- Splits a supply hose and a suction hose into four small tubes each. It rides on the arm that lifts a washer's needle head.
- Datum: on the arm's top face, midway between its two M3 clearance holes at x ±14; y points back.
- Tubes: silicone, 4 mm outside, 2 mm bore, minimum bend radius 12 mm, on M3 nipples with 5 mm of thread. They come from upright nipples ending at z 13.5, about 60 mm in front, in a row centred on x -10, alternately supply and suction at 8.5 mm pitch.
- They pass a window 84 mm wide whose top edge comes down to z 42.5.
- Hoses: 4 mm bore, on M6 barbs with 12 mm of thread; supply arrives from the right, suction leaves to the left.
- Room: y -12 to 14, and up to z 58.
- 250 ml/min; pressure and vacuum up to 0.5 bar.
- Wets buffer, water and 70% ethanol. Make 1,000 a year.

Each hose feeds a straight gallery, and four ports leave it toward the head. An acetal block, 92 x 20 x 45 mm, sawn from bar and drilled, holds both galleries without a joint between them.

- **Gallery, 5 mm:** 19.6 mm² against 12.6 mm² for four tube bores, so the tubes and not the gallery set the flow. It is also the tap drill for M6, so both ends are threaded directly: one for the barb, one for a plug.
- **Length:** the ports span 62 mm, and two 12 mm threads make 86 mm, so no barb covers a port.
- **Height:** suction ports at z 30 lie 16.5 mm above the upright nipples' ends, enough for one quarter bend of 12 mm radius. Supply ports at z 39 put the tubes' tops at 41, just under the window's edge.
- **Offset:** the upper gallery lies 4 mm further back, which leaves 4.8 mm between the two.
- **Underside:** two M3 threads, 9 mm deep, take the screws from the arm.

The model, in CadQuery:

```python
"""Distributor. Splits the supply and the suction hose into four tubes each."""

import cadquery as cq

PORT_D = 3
PORT_THREAD = 6.5
PORT_PITCH = 8.5
PORTS = [(k - 3.5) * PORT_PITCH for k in range(8)]
SUCTION_PORTS, SUPPLY_PORTS = PORTS[0::2], PORTS[1::2]
SPLIT_L = 92
SPLIT_W = 20
SPLIT_H = 45
SPLIT_SCREWS = (-14, 14)
SPLIT_PLUG, SPLIT_BORE, SPLIT_SUCTION, SPLIT_SUPPLY = (6, 12), 5, (0, 30), (4, 39)  # its galleries (y, z)
TAP_DRILL, TAP_RUN = {2: 1.6, 3: 2.5, 4: 3.3, 5: 4.2, 8: 6.8}, 1.5

block = cq.Workplane("XY").box(SPLIT_L, SPLIT_W, SPLIT_H, centered=(True, True, False))

# The galleries along x
block = (
    block.copyWorkplane(cq.Workplane("YZ", origin=(SPLIT_L / 2, 0, 0)))
    .pushPoints([SPLIT_SUCTION, SPLIT_SUPPLY])
    .hole(SPLIT_BORE)
)

# The threads at both ends of the galleries
for s in (-1, 1):
    block = (
        block.copyWorkplane(cq.Workplane("YZ", origin=(s * SPLIT_L / 2, 0, 0)))
        .pushPoints([SPLIT_SUCTION, SPLIT_SUPPLY])
        .circle(SPLIT_PLUG[0] / 2)
        .cutBlind(-s * (SPLIT_PLUG[1] + 1.5))
    )

# The ports, each drilled on into its gallery
for ports, (y, z) in ((SUCTION_PORTS, SPLIT_SUCTION), (SUPPLY_PORTS, SPLIT_SUPPLY)):
    points = [(x, z) for x in ports]
    block = (
        block.copyWorkplane(cq.Workplane("XZ", origin=(0, -SPLIT_W / 2, 0)))
        .pushPoints(points)
        .hole(PORT_D, PORT_THREAD)
        .pushPoints(points)
        .hole(TAP_DRILL[PORT_D], SPLIT_W / 2 + y)
    )

# The screw holes in the foot; the drill runs on below the thread
feet = [(x, 0) for x in SPLIT_SCREWS]
block = (
    block.copyWorkplane(cq.Workplane("XY"))
    .pushPoints(feet)
    .circle(3 / 2)
    .cutBlind(9)
    .pushPoints(feet)
    .circle(TAP_DRILL[3] / 2)
    .cutBlind(9 + TAP_RUN)
)

result = block
```
